A telescope's eyepiece tube slides in and out of a fixed guide tube. This part closes the guide tube's open end and supports the sliding tube there.

Interfaces, from the guide tube's end face:
- Guide tube: 24.9 mm outside; M23.5 x 0.5 inside thread, with 7.3 mm of depth available.
- Sliding tube: 19.9 mm outside, polished; moves 14.5 mm.
- A strip of wool felt, 1.5 mm thick and 1.85 mm wide, runs round the sliding tube. It must be held in place and squeezed by 0.1 mm, to give about 5 N of drag.
- Sideways play of the sliding tube: no more than 0.15 mm on the diameter.

The end is seen and touched, so no sharp edges and no raw tube end showing. The felt must be replaceable. We need 600 a year.

A screwed-in bush does all of this in one turning of C360 brass.

The 20 mm bore gives the sliding tube 0.1 mm of play. It runs through both the head and the 6 mm threaded shank, so the tube is supported over 9.5 mm, less the groove. The shank still has about 1.4 mm of wall under its thread, and a relief groove lets the head pull up square against the guide tube.

The felt sits in a groove inside the head. Its diameter follows from the squeeze: 19.9 + 2 x 1.4 = 22.7 mm. It is 1.85 mm wide, in the middle of a 3.5 mm head, which leaves 0.8 mm lips to hold the strip as the tube drags it either way. With the eyepiece off, the bead unscrews and slips off the sliding tube, which gives access to it.

At 28 mm the head covers the guide tube's end all round, and R1.2 edges make it a bead that is pleasant to touch.

The part in FreeCAD (millimetres):

```python
"""End bead."""

import FreeCAD as App
import Part
from FreeCAD import Vector

FINE = 0.5  # pitch of the threads on tubes
RELIEF = {FINE: 1.3, 0.4: 0.9}  # width of a thread's relief groove, by pitch
PLAY = 0.1  # sliding fits, taken off the shaft
FELT_T = 1.5
TUBE_THREAD = (23.5, FINE, 6)  # d, pitch, length
BEAD_D, BEAD_L, BEAD_R, BEAD_BORE = 28, 3.5, 1.2, 20
DRAW_D = BEAD_BORE - PLAY
BEAD_GROOVE = DRAW_D + 2 * (FELT_T - 0.1)
BEAD_GROOVE_W = 1.85


def stud(d, pitch, length):
    """A thread that stands out from the shoulder at z = 0, with its relief and lead-in."""
    relief = RELIEF[pitch]
    core = Part.makeCylinder((d - 1.3 * pitch) / 2, relief)
    thread = Part.makeCylinder(d / 2, length - relief, Vector(0, 0, relief))
    top = [e for e in thread.Edges if e.CenterOfMass.z > length - 0.01]
    thread = thread.makeChamfer(0.65 * pitch, top)
    return core.fuse(thread)


groove = Part.makeCylinder(
    BEAD_GROOVE / 2, BEAD_GROOVE_W, Vector(0, 0, -(BEAD_L + BEAD_GROOVE_W) / 2)
)
bore = Part.makeCylinder(
    BEAD_BORE / 2, BEAD_L + TUBE_THREAD[2] + 2, Vector(0, 0, -BEAD_L - 1)
)

bead = Part.makeCylinder(BEAD_D / 2, BEAD_L, Vector(0, 0, -BEAD_L))
rims = [e for e in bead.Edges if isinstance(e.Curve, Part.Circle)]
bead = bead.makeFillet(BEAD_R, rims)
bead = bead.fuse(stud(*TUBE_THREAD)).removeSplitter()
bead = bead.cut(bore).cut(groove)

result = bead
Part.show(result)
```
